Design the rear shell of the ball that holds our camera and tilts in a yoke. Origin: the ball's centre; x along the tilt axis, y along the view, z up.

- Yoke: inner radius 43.5, ears' inner faces at x ±38.
- Tilt motor, 34 across, comes in from +x. Its turning face is at x 18, with three M2.5 threads on a 14 mm circle and a 6 mm hollow shaft for the leads.
- Bearing cup, 22 across and 6.5 long, bore 17, outer face at x -37.
- Camera: x ±13, z ±15, y from -26 to 14. Two M2.5 threads in its back at z ±9.
- A front cap joins at y 22, with two 2.2 mm tapping screws at z ±31.
- Stop: a 2.2 mm screw tip fixed in the yoke, 15 mm behind the axis, reaching in to x -34. Travel is 20° up to 100° down.

The motor peaks at 0.12 N m, 8 N at the stop. The camera weighs 85 g. 100 a year.

Everything here hangs on one axis, so the motor's pocket and the bearing's seat should come from one piece. Sintered PA12 allows that, with the inner bosses, at a wall of 1.6 mm. It is painted.

The sphere's radius is 42 mm, 1.5 inside the yoke, with flats at x ±37 that clear the ears by 1 mm. The shell is cut open at y 22, and the camera goes in from there against two bosses at its back.

The motor sinks into a 34.8 mm pocket with a 2 mm floor, which puts it inside the ball and keeps the yoke narrow. A 6 mm hole passes the leads. On the other side the cup is bonded into a 22.3 mm seat. The 17 mm bore behind it lets a key reach the motor's screws, straight across the ball.

The stop needs no extra piece: its tip runs in a curved groove, 2.8 wide and 3.5 deep, in the flat round the bearing. The groove's ends limit the tilt, and 8 N there is little for nylon.

The part in CadQuery (millimetres):

```python
"""Camera ball."""

import math
import cadquery as cq

GAP = 0.15  # glue line round the bearing cup
BALL_R = 42
BALL_WALL = 1.6
BALL_FLAT = 37
BALL_SPLIT = 22
EAR_IN = 38
GIMBAL_MOTOR, GIMBAL_CIRCLE, GIMBAL_BORE, GIMBAL_WALL = (34, 20), 14, 6, 2
TILT_STOP_R = 15
TILT_GROOVE = (2.8, 3.5)
TILT_RANGE = (-100, 20)
CUP = (22, 17, 6.5)
CAMERA_BACK = 26
CAMERA_HOLES = 18
CAP_SCREW_Z = 31


def ball(less=0):
    return cq.Workplane("XZ").sphere(BALL_R - less).intersect(cq.Workplane().box(2 * (BALL_FLAT - less), 100, 100))


def across(x):
    """A workplane square to the tilt axis."""
    return cq.Workplane("YZ", origin=(x, 0, 0))


def facing_back(y):
    """A workplane looking along -Y."""
    return cq.Workplane("XZ", origin=(0, y, 0))


def polar(r, a):
    return r * math.cos(math.radians(a)), r * math.sin(math.radians(a))


CAMERA_SCREWS = [(0, CAMERA_HOLES / 2), (0, -CAMERA_HOLES / 2)]
CAP_SCREWS = [(0, CAP_SCREW_Z), (0, -CAP_SCREW_Z)]

seat = EAR_IN - GIMBAL_MOTOR[1]
boss_z = (CAP_SCREW_Z - 3 + BALL_R) / 2
boss_height = BALL_R - CAP_SCREW_Z + 3

# the hollow, less the bosses
hollow = (
    ball(BALL_WALL)
    .cut(across(seat - GIMBAL_WALL).circle(GIMBAL_MOTOR[0] / 2 + 2).extrude(BALL_R - seat + GIMBAL_WALL))
    .cut(across(-BALL_R).circle(CUP[0] / 2 + 2).extrude(BALL_R - BALL_FLAT + CUP[2] + 1.5))
    .cut(across(-BALL_R).circle(TILT_STOP_R + TILT_GROOVE[0] / 2 + 2).extrude(BALL_R - BALL_FLAT + TILT_GROOVE[1] + 1.2))
    .cut(facing_back(-CAMERA_BACK).pushPoints(CAMERA_SCREWS).circle(4).extrude(BALL_R - CAMERA_BACK))
    .cut(facing_back(BALL_SPLIT + 1).pushPoints([(0, boss_z), (0, -boss_z)]).rect(7, boss_height).extrude(10))
)

part = (
    ball()
    .cut(hollow)
    .cut(facing_back(BALL_SPLIT).rect(100, 100).extrude(-50))
)

# tilt motor and bearing cup
part = (
    part
    .cut(across(seat).circle(GIMBAL_MOTOR[0] / 2 + 0.4).extrude(BALL_R - seat))
    .cut(across(0).circle(GIMBAL_BORE / 2).extrude(BALL_R))
    .cut(across(0).circle(CUP[1] / 2).extrude(-BALL_R))
    .cut(across(-BALL_R).circle(CUP[0] / 2 + GAP).extrude(BALL_R - BALL_FLAT + CUP[2]))
)

# the stop screw's tip runs in it
play = math.degrees((TILT_GROOVE[0] - 2.2) / 2 / TILT_STOP_R)
start = 180 - TILT_RANGE[1] + play
end = 180 - TILT_RANGE[0] - play
middle = (start + end) / 2
inner = TILT_STOP_R - TILT_GROOVE[0] / 2
outer = TILT_STOP_R + TILT_GROOVE[0] / 2
groove = (
    across(-BALL_FLAT)
    .moveTo(*polar(outer, start))
    .threePointArc(polar(outer, middle), polar(outer, end))
    .tangentArcPoint(polar(inner, end), relative=False)
    .threePointArc(polar(inner, middle), polar(inner, start))
    .tangentArcPoint(polar(outer, start), relative=False)
    .close()
    .extrude(TILT_GROOVE[1])
)
part = part.cut(groove)

# Clearance holes for M2.5, and room for the heads and the key
part = (
    part
    .cut(across(0).polarArray(GIMBAL_CIRCLE / 2, 0, 360, 3).circle(2.7 / 2).extrude(BALL_R))
    .cut(facing_back(0).pushPoints(CAMERA_SCREWS).circle(2.7 / 2).extrude(BALL_R))
    .cut(facing_back(-CAMERA_BACK - GIMBAL_WALL).pushPoints(CAMERA_SCREWS).circle(5 / 2).extrude(20))
)

# cap screws
part = part.cut(facing_back(BALL_SPLIT + GIMBAL_WALL).pushPoints(CAP_SCREWS).circle(0.88).extrude(9))

result = part
```
